A scanner's visor on our cleaning robot is propped by a strut that lands on a hollow camera nose. The nose is only 3 mm plastic and needs backing there.

Datum: x from the centreline, y back from the front, z from the floor. The strut's foot, 11 × 15 mm, sits at x 0, y 78. A push on the visor puts 100 N through it.

The nose's outer corners, each side, are (83, 58, 797), (47, 34.5, 835) and, at its root, (111, 117, 797). Its roof rises from z 835 at y 34.5 to z 841 at y 250. Its front leans forward 32° from upright. A camera, 90 mm long up the slope and 25 wide, looks out through that front. Its grille's face is centred on (0, 61, 780), and its cradle reaches 27 mm back from there. Its plug needs 25 mm at one side. Each cheek has a 4 mm hole, square to its face, at x 71 either side, y 62, z 818, for a 3.5 × 13 mm tapping screw.

The part goes in from behind and below. Indoor, dry; 200 a year.

The backing must fill an odd, tapering space between roof, cheeks and camera. At 200 a year I print it in PETG, with no tool, and let its outside follow the nose's inner faces.

It occupies y 58 to 89 and z 805 up to the roof, so it spans the nose and lies against both cheeks. The camera's room is cut out as a slanted box, 78 mm wide and 36 mm deep. That leaves 26 mm beside the camera for the plug, on either side. What remains in the middle is a wedge whose flat top runs from about y 71 to y 85, right under the strut's foot. 100 N over 11 × 15 mm is 0.6 MPa, little for PETG.

One 2.8 mm pilot hole in each flank takes a tapping screw through the cheek. The cheeks spread toward the floor, so they can't hold the seat up: the two screws do, with 50 N each. The strut's foot lies 15 mm behind them, so the push also tips the seat. Its front lower corners then press on the cheeks only 3.3 mm off the screws' line, which brings the pull on each screw to about 250 N. Some 7 mm of full thread in PETG, 79 mm² at 15 MPa, holds about 1200 N. The outer edges have 4 mm radii to clear the nose's rounded creases.

CAD program (build123d, mm):

```python
"""Strut seat. Backs the thin camera nose where the visor's strut comes down."""

import math
from build123d import *

X, Y, Z = Vector(1, 0, 0), Vector(0, 1, 0), Vector(0, 0, 1)
UNDER = (Align.CENTER, Align.CENTER, Align.MAX)
WALL = 3
EDGE = 6
HEAD = 729
SHOULDER = 797
BROW = (250, 843)
SNOUT = [(105, 100, HEAD), (83, 58, SHOULDER), (47, 34.5, 835)]  # corners of the camera nose, from below
GRILLE_T = 6
CAMERA = (90, 25, 25)


def at(point, out=Z, across=None):
    """A place whose z axis points along out."""
    out = Vector(out).normalized()
    across = Vector(across or (Y if abs(out.X) > 0.9 else X))
    return Plane(Vector(point), across - out * across.dot(out), out).location


def out_of(place):
    return Plane(place).z_dir


def flipped(v):
    return Vector(-v.X, v.Y, v.Z)


def paired(*places):
    """The places on the left side, then their twins on the right."""
    return [*places, *(at(flipped(p.position), flipped(out_of(p)), flipped(Plane(p).x_dir)) for p in places)]


def drill(places, d, depth=16):
    """Holes that go in against each place's z axis."""
    with Locations(*(p * Pos(0, 0, 0.5) for p in places)):
        Cylinder(d / 2, depth + 0.5, align=UNDER, mode=Mode.SUBTRACT)


CORE = (0, 400, 500)


def facet(a, b, c, inside=CORE):
    a, b, c = Vector(a), Vector(b), Vector(c)
    normal = (b - a).cross(c - a).normalized()
    return Plane(a, z_dir=normal * math.copysign(1, normal.dot(a - Vector(inside))))


def crosswise(a, b, inside=CORE):
    """The facet through the line a-b of the side view."""
    return facet((0, *a), (0, *b), (1, *b), inside)


def limit(way, reach):
    return Plane(way * (reach * sum(way)), z_dir=way)


def mirrored(*planes):
    return [*planes, *(Plane(flipped(p.origin), z_dir=flipped(p.z_dir)) for p in planes if abs(p.z_dir.X) > 1e-6)]


def on_facet(plane, x=None, y=None, z=None, across=None):
    """The place on a facet that has the two coordinates given."""
    way, start = Vector(x is None, y is None, z is None), Vector(x or 0, y or 0, z or 0)
    return at(start + way * ((plane.origin - start).dot(plane.z_dir) / way.dot(plane.z_dir)), plane.z_dir, across)


def block(planes, inset=0, radius=None):
    """The solid behind the facets, each moved in by inset, with rounded creases."""
    radius = EDGE - inset if radius is None else radius
    with BuildPart() as p:
        with Locations(CORE):
            Box(800, 1100, 1200)
        for plane in planes:
            split(bisect_by=plane.offset(-inset - radius), keep=Keep.BOTTOM)
        if radius:
            offset(amount=radius, kind=Kind.ARC)
    return p.part


SNOUT_INSIDE, SNOUT_ROOT = (0, 150, 780), (111, 117, SHOULDER)
SNOUT_FACE = crosswise(SNOUT[0][1:], SNOUT[2][1:], SNOUT_INSIDE)
SNOUT_CHEEK = facet(SNOUT[1], SNOUT[2], SNOUT_ROOT, SNOUT_INSIDE)
SNOUT_TOP = crosswise(SNOUT[2][1:], (BROW[0], BROW[1] - 2))
SNOUT_FACETS = mirrored(SNOUT_FACE, SNOUT_TOP, SNOUT_CHEEK, facet(SNOUT[0], SNOUT[1], SNOUT_ROOT, SNOUT_INSIDE))
GRILLE_AT = on_facet(SNOUT_FACE.offset(GRILLE_T), x=0, z=780, across=Z)
SEAT_SCREWS = paired(on_facet(SNOUT_CHEEK, y=62, z=818))

with BuildPart() as p:
    add(block([*SNOUT_FACETS, limit(-Z, 802), limit(-Y, 55), limit(Y, 92)], WALL, 4))
    with Locations(GRILLE_AT):
        Box(CAMERA[0] + 12, 78, 72, mode=Mode.SUBTRACT)
    drill(SEAT_SCREWS, 2.8, 15)

result = p.part
```
